- Trips the two inductive end switches of a ball-screw slide. It rides on the side of the nut housing, which is 50 mm long.
- Each switch sits on a bearing carrier at one end of the screw and responds to steel that reaches a line 13 mm from that carrier. It must do so when the housing's middle is 63 mm from the carrier, at both ends.
- The switch faces lie 2.5 mm outside the housing's side. They sense up to 4 mm and must never be touched. They cover heights from 27 to 9 mm below the screw's axis.
- Buffer bolts stick out of the housing's ends, 0.5 mm inside the plane of its side.
- The housing has two M4 threads, 14 mm either side of its middle and 5 mm below the axis.
- The trip points need 2 mm of adjustment each way.
- Oil mist, no load; 360 a year.

One flat strip can serve both switches. Its length follows from the trip points: 2 x (63 - 13) = 100 mm, so it reaches 25 mm past the housing at each end.

It has to be steel for the inductive switches, and thin. Of the 2.5 mm between housing and switch, 1 mm of sheet leaves a 1.5 mm air gap, well inside the 4 mm sensing range; 2 mm sheet would leave only 0.5 mm. Being flat, it also passes outside the buffer bolts without a bend.

The 28 mm width covers the whole height of the switch face and reaches up past the screws. Two slots, 8.5 x 4.5 mm, let the strip move 2 mm either way, which shares the overrun equally between the ends. Galvanised sheet needs no painting after the laser cut.

The part in FreeCAD (millimetres):

```python
"""Switch dog. One end trips the home switch, the other the limit switch; its slots set both equally far past the travel."""

import FreeCAD as App
import Part
from FreeCAD import Vector

BOTH = (-1, 1)
CLEAR = {3: 3.4, 4: 4.5, 5: 5.5, 6: 6.6, 8: 9, 10: 11, 12: 13.5}  # ISO 273 medium
HOUSING_L = 50
BUFFER_L = 35
BUFFER_PAD = 10
BUFFER_Z = -18
SWITCH_W = 18
DOG_L, DOG_T, DOG_ZS = HOUSING_L + 2 * (BUFFER_L - BUFFER_PAD), 1, (BUFFER_Z - SWITCH_W / 2, 1)
DOG_SCREWS, DOG_SHIFT = [(x * 14, -5) for x in BOTH], 2


def slot(x, y, shift, d, height):
    """A slot along x for a screw of clearance d that shifts both ways, extruded up from z = 0."""
    r = d / 2
    a, b = Vector(x - shift, y - r, 0), Vector(x + shift, y - r, 0)
    c, e = Vector(x + shift, y + r, 0), Vector(x - shift, y + r, 0)
    wire = Part.Wire([
        Part.LineSegment(a, b).toShape(),
        Part.Arc(b, Vector(x + shift + r, y, 0), c).toShape(),
        Part.LineSegment(c, e).toShape(),
        Part.Arc(e, Vector(x - shift - r, y, 0), a).toShape(),
    ])
    return Part.Face(wire).extrude(Vector(0, 0, height))


dog = Part.makeBox(DOG_L, DOG_ZS[1] - DOG_ZS[0], DOG_T, Vector(-DOG_L / 2, DOG_ZS[0], 0))
dog = dog.makeFillet(1, [e for e in dog.Edges if e.BoundBox.ZLength > DOG_T / 2])
result = dog.cut([slot(x, y, DOG_SHIFT, CLEAR[4], DOG_T) for x, y in DOG_SCREWS])
Part.show(result)
```
